This is the outer half of a folding strut that holds a satellite's antenna panel open; its two 5 mm pivot pins are 642.3 mm apart. At the knee it works inside a channel 44 mm wide, where a stop lies 5 mm from the pivot's axis on one side and a latch catches 5.1 mm from it on the other, and a spring 30 mm long and 11.5 mm across sits round the knee pin and pushes on this half about 22 mm from the pin. Its far end pivots between lugs 50.6 mm apart. When open it feels only about 3 N of pull from the panel's springs; output is 105 a year.

With 3 N to carry, strength decides nothing; the knee does. The stop lies 5 mm to one side of the pivot and the latch 5.1 mm to the other, so the strut is a flat bar 10 mm thick. That leaves the latch 0.1 mm to snap in, and extruded bar can be thicker by more than that, so both faces are milled. It is 43 mm wide, which leaves 0.5 mm on each side in the channel and steers it as it unfolds.

The spring is thicker than the bar, so the knee end gets an open slot, 32 mm wide and reaching 22 mm past the pin. That leaves two ears of 5.5 mm for the pivot, and the slot's end gives the spring's leg its push.

Flat bar isn't stocked 43 mm wide, so I mill the strut all over from 50 x 12 mm bar in 6061-T6, and hold its thickness at the knee to 10 mm, +0/-0.05. The two pivot holes are reamed to 5.06 mm in one jig, because their distance sets the panel's angle. The strut is 652 mm long, with 5 mm beyond each pivot.

The model, in CadQuery:

```python
"""Outer strut."""

import math
import cadquery as cq

FLANK = 282
PANEL_T = 8
FACE = FLANK + PANEL_T
ARRAY_L = 1880
ARRAY_T = 37.5
ARRAY_ANGLE = 40
RAIL_W = 12
HINGE_R = 325
HINGE_Z = 48
HINGE_IN_ARRAY = (7, 65)
KNEE_SLOT = (32, 22)
STRUT_PIN = 5
FOOT_H = 20
FOOT_DROP = 20
STRUT_L = ARRAY_L - RAIL_W / 2 - FOOT_DROP
STRUT_Z = HINGE_Z + STRUT_L - HINGE_IN_ARRAY[0]
LINK = (43, 10)
PLAY = 0.06


def turned(point, angle):
    """A point of the plane, turned about the origin."""
    c, s = math.cos(math.radians(angle)), math.sin(math.radians(angle))
    return point[0] * c - point[1] * s, point[0] * s + point[1] * c


HINGE_REACH = HINGE_IN_ARRAY[1] - ARRAY_T
STRUT_ROOT = (STRUT_Z, FACE + FOOT_H)  # up the body, and outward
STRUT_TIP = tuple(a + b for a, b in zip((HINGE_Z, HINGE_R), turned((STRUT_L - HINGE_IN_ARRAY[0], HINGE_REACH - FOOT_H), ARRAY_ANGLE)))
KNEE_BEND = 0.1  # degrees by which each link stops short of straight
LINK_L = math.dist(STRUT_ROOT, STRUT_TIP) / 2 / math.cos(math.radians(KNEE_BEND))

# for the knee's spring
slot = (
    cq.Workplane("XY")
    .rect(KNEE_SLOT[0], 2 * KNEE_SLOT[1])
    .extrude(LINK[1], both=True)
    .edges("|Z")
    .fillet(5.5)
)

pins = (
    cq.Workplane("YZ")
    .pushPoints([(0, 0), (LINK_L, 0)])
    .circle((STRUT_PIN + PLAY) / 2)
    .extrude(LINK[0], both=True)
)

result = (
    cq.Workplane("XY", origin=(0, LINK_L / 2, 0))
    .box(LINK[0], LINK_L + LINK[1], LINK[1])
    .cut(slot)
    .cut(pins)
)
```
